Insulation is needed for the top of a cold coolant reservoir in a chiller. It also passes the pull of two hold-down straps to the reservoir, which weighs about 3 kg full.

Take the middle of the reservoir's flat top as datum, x right and y forward.

- The reservoir with its side insulation measures 182 × 202 mm, with corners of 31 mm radius. Both end at the same height.
- A fill well, 106 mm in diameter at its foot, 107 mm at 6 mm up and 132 mm at its rim, is already welded on at x −19, y 0.
- Its drain leaves toward −x, along y 0, in a 10 mm tube whose axis is 5.5 mm above the top.
- A level fitting with a 14 mm flange sits at x 50, y 35.
- The straps are 14 mm wide, cross at y ±63, and end up 5 mm above the top.

Coolant runs down to −5 °C, and room air is damp. Quantity: 2,000 a year.

The straps must press without crushing, so the sheet is 6 mm thick and they squeeze it by 1 mm. Closed-cell foam keeps its spring and lets no damp air through to the cold top.

The outline follows the side insulation, 182 × 202 mm, so the sheet lies on its upper edge. It can be glued there, foam to foam, with no open joint at the corner.

A 107 mm hole fits the well closely, and touches it at the sheet's upper face. It ends at y ±53.5, and the straps begin at y ±56, so they bear on foam over their whole width. A 12 mm slot runs from the hole to the left edge for the drain tube. It also opens the ring, which lets the sheet be spread and slipped round the well. But the slot is 2 mm wider than the tube, and left open it lets damp air in to the cold reservoir. So once the tube is on, the slot is covered with self-adhesive closed-cell foam tape, 50 mm wide and 3 mm thick, from the well to the side insulation. The slot's end is open too, beside and under the tube, so the tape runs on 20 mm past the sheet's edge. There it is slit for the tube, and its two flaps are stuck down on the side insulation so that they meet under the tube. The tape comes off a roll at assembly, and the model shows the sheet alone. A 14 mm hole fits the level fitting's flange.

All of it is flat, and a steel-rule die cuts the sheet in one stroke.

The model, in OpenSCAD:

```openscad
// Roof foam. Insulates the reservoir's roof, and opens at the well's spout

$fn = 192;

FILL_AT = [-19, 315];
TANK = [170, 190, 110];
TANK_R = 25;
FOAM = 6;
TANK_Y = FILL_AT[1];
WELD_LAND = 4;
LEVEL_X = 50;
LEVEL_TOP_Y = 350;
LEVEL_D = 6;
OVERFLOW_D = 10;

WELL_FOOT = 53;

module rounded_rectangle(size, radius) {
    offset(r = radius)
        square([size[0] - 2 * radius, size[1] - 2 * radius], center = true);
}

linear_extrude(height = FOAM)
    difference() {
        rounded_rectangle([TANK[0] + 2 * FOAM, TANK[1] + 2 * FOAM], TANK_R + FOAM);
        translate([FILL_AT[0], 0])
            circle(d = 2 * WELL_FOOT + 1);
        translate([LEVEL_X, LEVEL_TOP_Y - TANK_Y])
            circle(d = LEVEL_D + 2 * WELD_LAND);
        translate([-TANK[0] / 2, 0])  // slot for the drain tube, taped over at assembly
            square([40, OVERFLOW_D + 2], center = true);
    }
```
